A hobby servo has to push a brass pin that tilts the ball deflector of a table tennis launcher. Over half a turn of the servo, the pin's end must move from 7.8 to 14.2 mm from the servo's axis; a spring keeps it pressed on. The pin is 5.9 mm thick with an end domed to 25 mm radius, and its line crosses the servo's axis at right angles, 15.2 mm from the servo's mounting face. From that same face, the servo's collar ends at 11.6 mm and its 25-tooth spline, 5.9 mm across, at 15.4 mm, with an M3 thread in its end. Each ball strikes the pin with about 91 N, up to twice a second, and the servo can hold 0.58 N m. One per machine, 2,000 a year.

A round eccentric does this with the simplest shape. The travel is 6.4 mm, so its centre sits 3.2 mm off the servo's axis, and with an 11 mm radius its edge runs from 7.8 to 14.2 mm. A ball's 91 N then asks at most 91 x 3.2 mm = 0.29 N m, half of what the servo holds. The pin is hardly pushed sideways: the contact leans by no more than asin(3.2 / 36) = 5 degrees.

PA6 runs dry against brass and is tough under repeated blows. The cam is 5 mm wide and starts 0.5 mm off the servo's collar, so the pin's line falls on its edge.

The moulded spline seat carries the torque, and the last 1.7 mm is a floor for the M3 screw. Three pockets, 3 mm deep, core out the thick side. They leave a 2 mm skin and about 2.4 mm behind the running edge, which keeps it from sinking there as it cools. Between the pockets and on the thin side the cam stays solid over its full 5 mm, so the edge may still sink there by some hundredths of a millimetre, little beside the 6.4 mm of travel.

The model, in build123d:

```python
"""Tilt cam."""

import math
from build123d import *

def sin(angle):
    return math.sin(math.radians(angle))


def cos(angle):
    return math.cos(math.radians(angle))


def tan(angle):
    return math.tan(math.radians(angle))


THIN_WALL = 2
DRAFT = 1
CAM_R, CAM_THROW, CAM_T = 11, 3.2, 5
SERVO_SPLINE, SERVO_TEETH, SERVO_COLLAR, SERVO_TIP = 5.9, 25, 11.6, 15.4
HORN_LOW = SERVO_COLLAR + 0.5
UP = (Align.CENTER, Align.CENTER, Align.MIN)
ADD = Mode.ADD
CUT = Mode.SUBTRACT


def outline(points, radius=0, inset=0):
    """A closed outline through the points, moved in by inset, with round corners."""
    if sum(a[0] * b[1] - a[1] * b[0] for a, b in zip(points, [*points[1:], points[0]])) < 0:
        points = points[::-1]
    with BuildSketch() as sketch:
        Polygon(*points, align=None)
        if inset:
            offset(amount=-inset, kind=Kind.INTERSECTION)
        if radius:
            fillet(sketch.vertices(), radius)
    return sketch.sketch


def rise(sketch, root, tip, draft=DRAFT, mode=ADD, at=Location()):
    """Extrudes a plan from the height root to the height tip, narrowing by the draft."""
    face = sketch.face()
    face = face if (face.normal_at().Z > 0) == (tip > root) else -face
    add(at * Pos(0, 0, root) * extrude(face, abs(tip - root), taper=draft, mode=Mode.PRIVATE), mode=mode)


def pins(places, d, root, tip, draft=0, mode=ADD, at=Location()):
    """Round bosses or holes along z, d across at their tip and wider toward the root by the draft."""
    high = abs(tip - root)
    for x, y in places:
        with Locations(at * Pos(x, y, root) * Rot(0 if tip > root else 180, 0, 0)):
            if draft:
                Cone(d / 2 + high * tan(draft), d / 2, high, align=UP, mode=mode)
            else:
                Cylinder(d / 2, high, align=UP, mode=mode)


def holes(places, d, start, end, draft=0, at=Location()):
    pins(places, d, start, end, draft, CUT, at)


def ring_of(radius, count, start=0):
    return [(radius * cos(start + 360 * k / count), radius * sin(start + 360 * k / count)) for k in range(count)]


CENTRE = [(0, 0)]


def spline(play=0):
    tips, roots = ring_of(SERVO_SPLINE / 2 + play, SERVO_TEETH), ring_of(SERVO_SPLINE / 2 - 0.25 + play, SERVO_TEETH, 180 / SERVO_TEETH)
    return outline([corner for pair in zip(tips, roots) for corner in pair])


def spline_seat():
    """Grips a servo's spline, and takes its centre screw."""
    rise(spline(0.03), HORN_LOW, SERVO_TIP, 0, CUT)
    holes(CENTRE, 3.2, SERVO_TIP, HORN_LOW + CAM_T)


with BuildPart() as cam:
    pins([(CAM_THROW, 0)], 2 * CAM_R, HORN_LOW, HORN_LOW + CAM_T)
    holes([(CAM_THROW + 5.1, 0)], 7, HORN_LOW, HORN_LOW + CAM_T - THIN_WALL, DRAFT)
    for side in (-1, 1):
        holes([(CAM_THROW - 0.4, side * 6.6)], 4, HORN_LOW, HORN_LOW + CAM_T - THIN_WALL, DRAFT)
    spline_seat()

result = cam.part
```
